This is the hammer of a hydraulic rock drill: 67 J a blow, 82 times a second, at 150 bar. 60 a year. Datum: the struck face at the moment of the blow, x forward.

It runs in bronze guides, bore 28 from x -83 to -30 and bore 22 from -272 to -219, with rod seals at -46 and -256. Between them the steel body has a 31 bore from -185 to -100, and a 40 mm chamber at each end of it. The front chamber is always under pressure; a valve switches the rear one.

The valve's 12 mm pilot hole is at -115. It needs pressure after 11 mm of back stroke, and return 5 mm before the blow. The return hole, 8 mm, is at -143.

The piston may travel 36 back. Off the rock it runs 15 forward, into a 30.98 bore that starts at -90 and brakes it from 8 mm on.

It needs a hard skin for the blow and the running faces over a tough core, so I turn it from 16MnCr5, case harden and grind it.

Rods of 27.96 and 21.96 mm and lands of 30.88 mm give 135 mm² in front and 370 mm² behind: 3.5 kN net at 150 bar. It weighs about 1.18 kg, so 67 J means 10.7 m/s.

The edges do the timing. The front land begins at -98 and clears the pilot hole's edge after 11 mm. The 26 mm groove, from -147 to -116, joins that hole to the return 5 mm before the blow. The front land enters the braking bore 8 mm past the blow.

The rods have 0.04 mm of play and the lands 0.12, so only bronze guides it; five fine grooves even the pressure round the lands. The tail ends at -275, which keeps the rear seal covered 15 mm forward. The nose tapers to 22 mm.

At 295,000 blows an hour fatigue cracks start in sharp inner corners, so there are none. Both ends of the 26 mm groove and the foot of the rear land at -180 have a 1 mm radius, and the five fine grooves are half-round. At -98 the 1 mm radius is sunk 1 mm deep into the rod, because 15 mm forward the land's face comes right up to the guide. This relief slopes out to the rod's full size at -94, so that no steep edge runs into the bronze.

The part in build123d (millimetres):

```python
"""Piston. It lies along z: the brief's x is z here, with the striking face at z = 0."""

from build123d import *

LAND_BORE = 31
FRONT_ROD = 28
REAR_ROD = 22
PISTON_LANDS = ((-180, -147), (-116, -98))
PISTON_GROOVE = 26
PISTON_TAIL = -275
PISTON_NOSE = (22, 6)
GUIDE_GAP, LAND_GAP = 0.04, 0.12  # the guides and their seats let the piston move 0.03 sideways, half of what its lands have to the body
BALANCE_X, BALANCE_GROOVE = (-168, -161, -154, -110, -104), 0.9  # half-round grooves even the pressure round each land: width
CORNER_R, RELIEF = 1, (2, 4)  # no inner corner is sharp; ahead of the front land the radius is sunk into the rod, clear of the guide: where the relief's floor and its slope end
SIDE = Plane.XZ
CUT = Mode.SUBTRACT


def outline(*corners, mode=Mode.ADD):
    """A polygon in the open sketch; a corner's third number is its radius."""
    face = Face(Wire.make_polygon([corner[:2] for corner in corners]))
    for x, y, *radius in corners:
        if radius:
            face = face.fillet_2d(radius[0], [face.vertices().sort_by_distance((x, y, 0))[0]])
    add(face, mode=mode)


def section(*points, mode=Mode.ADD):
    """Half the section of a round piece, from (diameter, height) pairs."""
    outline(*[(d / 2, *rest) for d, *rest in points], mode=mode)


front, land, rear = FRONT_ROD - GUIDE_GAP, LAND_BORE - LAND_GAP, REAR_ROD - GUIDE_GAP
(nose, nose_l), ((last, groove_rear), (groove_front, first)) = PISTON_NOSE, PISTON_LANDS
with BuildPart() as piston:
    with BuildSketch(SIDE):
        section((0, 0), (nose, 0), (front, -nose_l), (front, first + RELIEF[1]), (front - 2 * CORNER_R, first + RELIEF[0], CORNER_R), (front - 2 * CORNER_R, first, CORNER_R),
                (land, first), (land, groove_front), (PISTON_GROOVE, groove_front, CORNER_R), (PISTON_GROOVE, groove_rear, CORNER_R),
                (land, groove_rear), (land, last), (rear, last, CORNER_R), (rear, PISTON_TAIL + 1), (rear - 2, PISTON_TAIL), (0, PISTON_TAIL))
        with Locations(*[(land / 2, x) for x in BALANCE_X]):
            Circle(BALANCE_GROOVE / 2, mode=CUT)
    revolve(axis=Axis.Z)

result = piston.part
```
